The axle takes the output of a strain wave reducer to a magnetic wheel, and to a gear that drives a second wheel. 300 a year.

Stations along it, in mm outward from the housing's rim:

| Neighbour | Station |
|---|---|
| reducer cup's floor: 6 mm centring bore, six M2.5 screws on 8.5 mm radius | −9 to −7 |
| crossed roller bearing, 20 mm bore | −2 to 6 |
| gear, 12 mm bore, 4 × 4 × 8 key at 10, with a 22 mm washer against the large bearing | 6 to 14 |
| ball bearing, 12 mm bore | 14 to 20 |
| seal sleeve, 12 mm bore | 20 to 26 |
| wheel hub, 12 mm bore, 4 × 4 × 14 key at 34 | 26 to 54 |

- Torque is 11 N m at peak, and either take-off may have to pass it all.
- Pulling the crawler off the steel loads the wheel's middle, at 44, with 300 N. A sideways skid adds 200 N along the axle at the wheel's rim, 35 mm from the axis.
- An M5 screw and washer hold the wheel endways.
- The outer end gets wet.

The neighbours dictate the diameters; my work is the order of fits and the strength.

From the large bearing on, all shoulders face one way, so every part there slides on from the wheel's end. A 23 mm collar carries the cup's screws on one side and stops the bearing on the other. The 20 mm seat ends 0.1 mm short of the bearing's face, so the gear's stack clamps the ring and not the shoulder. Past the ball bearing the axle drops to 11.98 mm, and sleeve and wheel go on by hand. The sleeve is set in sealant, or water would creep through the 0.02 mm of play under it to the bearing.

Bending at the ball bearing is 300 N × 27 mm + 200 N × 35 mm = 15.1 N m, or 89 MPa in 12 mm. The tightest point is the short gear key. It has 4 mm of straight flank, and the keyway's wall is 2.2 mm high: 1833 N / (4 × 2.2) = 208 MPa at peak, about where 303 yields. That is to be tested.

303 resists water and turns freely. The axle is turned against a tailstock; keyways and small threads follow on the mill.

The part in CadQuery (millimetres):

```python
"""Front axle."""

import math
import cadquery as cq

PITCH = {2.5: 0.45, 3: 0.5, 4: 0.7, 5: 0.8, 6: 1, 8: 1.25, 12: 1.5}
BEARINGS = {"684": (4, 5.6, 9, 4), "685": (5, 6.9, 11, 5), "6801": (12, 14.9, 21, 5), "6901": (12, 15.8, 24, 6), "CRBH208": (20, 26, 36, 8)}  # bore, inner ring, outside, width
SEAT = 0.006
SLIP = 0.02
LEAD_IN = 0.3
DISC_T = 5
MAGNET_T = 24
WHEEL_T = 2 * DISC_T + MAGNET_T
W_WHEEL = 107
W_OUT = W_WHEEL + WHEEL_T
HUB_RECESS = 7
AXLE_D, KEY = 12, 4  # keys and keyways to DIN 6885
W_AXLE_END = W_OUT - HUB_RECESS - 0.5
HUB_KEY, GEAR_KEY = (114, 14), (90, 8)  # middle, length; the middle counts like the W_ sizes, which put the housing's rim at 80
W_PLATE = 80
W_COVER = 86
W_GEARS = 94
W_CUP = 73
W_OUTPUT_BEARING = 78
CUP_R = 8.5
CUP_ANGLES = range(30, 360, 60)


def polar(radius, angles):
    return [(radius * math.cos(math.radians(a)), radius * math.sin(math.radians(a))) for a in angles]


def tapped(body, points, d, mouth, end):
    """A blind thread, drilled two pitches deeper."""
    core = d - PITCH[d]
    depth = end - mouth
    drilled = depth + math.copysign(2 * PITCH[d], depth)
    thread = cq.Workplane("XY", origin=(0, 0, mouth)).pushPoints(points).circle(d / 2).extrude(depth)
    drill = cq.Workplane("XY", origin=(0, 0, mouth)).pushPoints(points).circle(core / 2).extrude(drilled)
    return body.cut(thread).cut(drill)


def stepped(start, steps, edge=LEAD_IN):
    """A shaft along z from steps (diameter, end); both ends are chamfered."""
    rows, at = [], start
    for d, end in steps:
        rows += [(d / 2, at), (d / 2, end)]
        at = end
    first, last = rows[0][0], rows[-1][0]
    profile = [
        (0, start),
        (first - edge, start),
        (first, start + edge),
        *rows[1:-1],
        (last, at - edge),
        (last - edge, at),
        (0, at),
    ]
    return cq.Workplane("XZ").polyline(profile).close().revolve(360, (0, 0, 0), (0, 1, 0))


# z = 0 on the housing's rim
steps = [
    (6 - SLIP, W_CUP),
    (23, W_OUTPUT_BEARING),
    (BEARINGS["CRBH208"][0] + SEAT, W_COVER - 0.1),
    (AXLE_D + SEAT, W_GEARS + 6),
    (AXLE_D - SLIP, W_AXLE_END),
]
axle = stepped(W_CUP - 2 - W_PLATE, [(d, w - W_PLATE) for d, w in steps])
axle = tapped(axle, [(0, 0)], 5, W_AXLE_END - W_PLATE, W_AXLE_END - W_PLATE - 9.6)

for w, length in (GEAR_KEY, HUB_KEY):
    keyway = (
        cq.Workplane("YZ", origin=(AXLE_D / 2 - 2.5, 0, w - W_PLATE))
        .slot2D(length, KEY, 90)
        .extrude(AXLE_D / 2 + 2.5)
    )
    axle = axle.cut(keyway)

result = tapped(axle, polar(CUP_R, CUP_ANGLES), 2.5, W_CUP - W_PLATE, W_CUP + 4.7 - W_PLATE)
```
